A machine's lift tower is a closed box 1,300 mm tall between two end plates. On each broad side two sheet panels meet, and this part holds and covers their joint. The datum is the axis of its end screws; x points outward.

- Panels: 1.52 mm thick, outer faces at x = 8 mm, edges stopping 12.5 mm either side of the axis. They are slid in from above and must come out again with this part in place.
- End plates: one hole for an M5 screw at each end, on the datum axis. About 9 mm of screw enters the part.
- Spray and dust should not blow straight through the joint.
- Load: a hand leaning on a panel.
- Room: it may stand up to 5 mm proud of the panels. Inside, the end of a lift motor stands 24 mm from the axis, so keep within 20 mm of it.
- Outdoors. 96 a year.

The same section is needed over the full height, about 125 m a year, so an extrusion in 6063 fits: one die, then only sawing and tapping. A strip built up from bars would need rows of screws instead.

The section is a cover strip 40 mm wide and 1.8 mm thick, standing 2 mm proud of the panels. Behind it, on each hand, a thin lip forms a groove 1.92 mm wide for the 1.52 mm sheet. That is loose enough to slide a 1.3 m panel in from above. The strip overlaps each panel by 7.5 mm, so spray has no straight way in.

A 2.4 mm web joins the strip to a round screw port of 9.4 mm. Its bore is extruded at 4.2 mm, the tapping size for M5, so the ends need a tap but no drill. The threads are 14 mm deep.

The part in FreeCAD (millimetres):

```python
"""Middle post."""

import FreeCAD as App
import Part
from FreeCAD import Vector


def mirrored(half, flip=0):
    """A whole outline from one half; flip is the coordinate that changes its sign."""
    other = [tuple(-v if k == flip else v for k, v in enumerate(p)) for p in reversed(half) if p[flip]]
    return [*half, *other]


PANEL = 1.52
CORE_BORE = 4.2
END_THREAD = 14
TOWER_H = 1300
COLUMN_HALF = 92
MIDDLE_POST_HALF, MIDDLE_PORT_X, MIDDLE_RIB = 20, 84, 12
UP = Vector(0, 0, 1)


def outline(corners):
    """A polygon."""
    points = [Vector(x, y, 0) for x, y in corners]
    return Part.Face(Part.makePolygon(points + points[:1]))


def tap_ends(shape, d, depth=END_THREAD):
    bottom = Part.makeCylinder(d / 2, depth)
    top = Part.makeCylinder(d / 2, depth, Vector(0, 0, TOWER_H - depth))
    return shape.cut(bottom).cut(top)


def middle_post():
    """About its screw port: a cover strip with a groove for a side panel on each hand."""
    face = COLUMN_HALF - MIDDLE_PORT_X
    outer, inner = face + 0.2, face - PANEL - 0.2
    section = outline(mirrored([
        (outer + 1.8, MIDDLE_POST_HALF), (outer, MIDDLE_POST_HALF),
        (outer, MIDDLE_RIB), (inner, MIDDLE_RIB),
        (inner, MIDDLE_POST_HALF - 3), (inner - 1.8, MIDDLE_POST_HALF - 3),
        (inner - 1.8, MIDDLE_RIB - 2), (outer, MIDDLE_RIB - 2),
        (outer, 1.2), (0, 1.2)], 1))
    strip = section.extrude(UP * TOWER_H)
    port = Part.makeCylinder(4.7, TOWER_H)
    bore = Part.makeCylinder(CORE_BORE / 2, TOWER_H)
    return strip.fuse(port).removeSplitter().cut(bore)


post = tap_ends(middle_post(), 5)

result = post.removeSplitter()
Part.show(result)
```
